Job: the pin on which a delivery robot's sprung wheel arm swings, about 9 degrees up and 10 down, in carpet dust and without greasing.

Start from the inner face of a steel block, 25 mm thick, with a reamed 10 mm bore that holds the pin fast. The arm sits outside the block on two flanged plastic bushes with a bore of 10.04 mm. It measures 40 mm over the flanges, needs a little under 1 mm of end play, and must come off for service, outward.

The pin is held at the block only. On a hard threshold the tyre pushes up with 1,285 N, 65.5 mm outside the block's outer face, while the arm's stop and spring push down with 829 N, 20.4 mm outside it. Two per robot, 6,000 a year.

Because only the block holds it, the pin is a cantilever. At the block's face it bends with 1,285 × 65.5 − 829 × 20.4 = 67.3 N m. On a 9.96 mm section that is about 690 MPa, more than twice what mild steel stands. I use 42CrMo4, turned, hardened to 40 HRC and then ground.

Grinding gives two diameters on one axis. The seat is 10.03 mm, a press fit of 0.03 mm in the block. The journal is 9.96 mm, which leaves 0.08 mm in the bushes and a smooth face for dry plastic.

A groove for an 8 mm E-clip starts 65.8 mm from the inner end. That is 25 mm of block, 40 mm of arm and 0.8 mm of play. The groove cuts the pin to 8 mm, but it lies outside the arm, where there is no bending. The pin ends at 70 mm, with a chamfer to lead the bushes on. The surface is blackened, which hardly alters the fits.

The model, in FreeCAD:

```python
"""Pivot pin."""

import FreeCAD as App
import Part
from FreeCAD import Vector

PIVOT_D = 10
BUSH_D = 12
BAR_W = 25
ARM_W = 38
ARM_SIDE = 1.4  # a bush's flange and its end play
PIN_L, PIN_GROOVE, CLIP_GROOVE = 70, BAR_W + ARM_W + 2 * ARM_SIDE, (8, 1.05)  # DIN 6799 8


def rod(d, start, end):
    return Part.makeCylinder(d / 2, end - start, Vector(0, 0, start))


def turned(*profile):
    """A profile of (radius, z) revolved about z."""
    points = [Vector(r, 0, z) for r, z in profile]
    face = Part.Face(Part.makePolygon(points + points[:1]))
    return face.revolve(Vector(0, 0, 0), Vector(0, 0, 1), 360)


def pin_profile():
    """Radius and height along the pivot pin: 0.03 tight in its block, 0.08 slack in the bushes."""
    seat, journal = PIVOT_D / 2 + 0.015, PIVOT_D / 2 - 0.02
    return [(seat - 0.5, 0), (seat, 1), (seat, BAR_W - 1), (journal, BAR_W), (journal, PIN_L - 0.6), (journal - 0.6, PIN_L)]


def ring(outside, bore, start, end):
    return rod(outside, start, end).cut(rod(bore, start, end))


pin = turned((0, 0), *pin_profile(), (0, PIN_L))
pin = pin.cut(ring(BUSH_D, CLIP_GROOVE[0], PIN_GROOVE, PIN_GROOVE + CLIP_GROOVE[1]))

result = pin
Part.show(result)
```
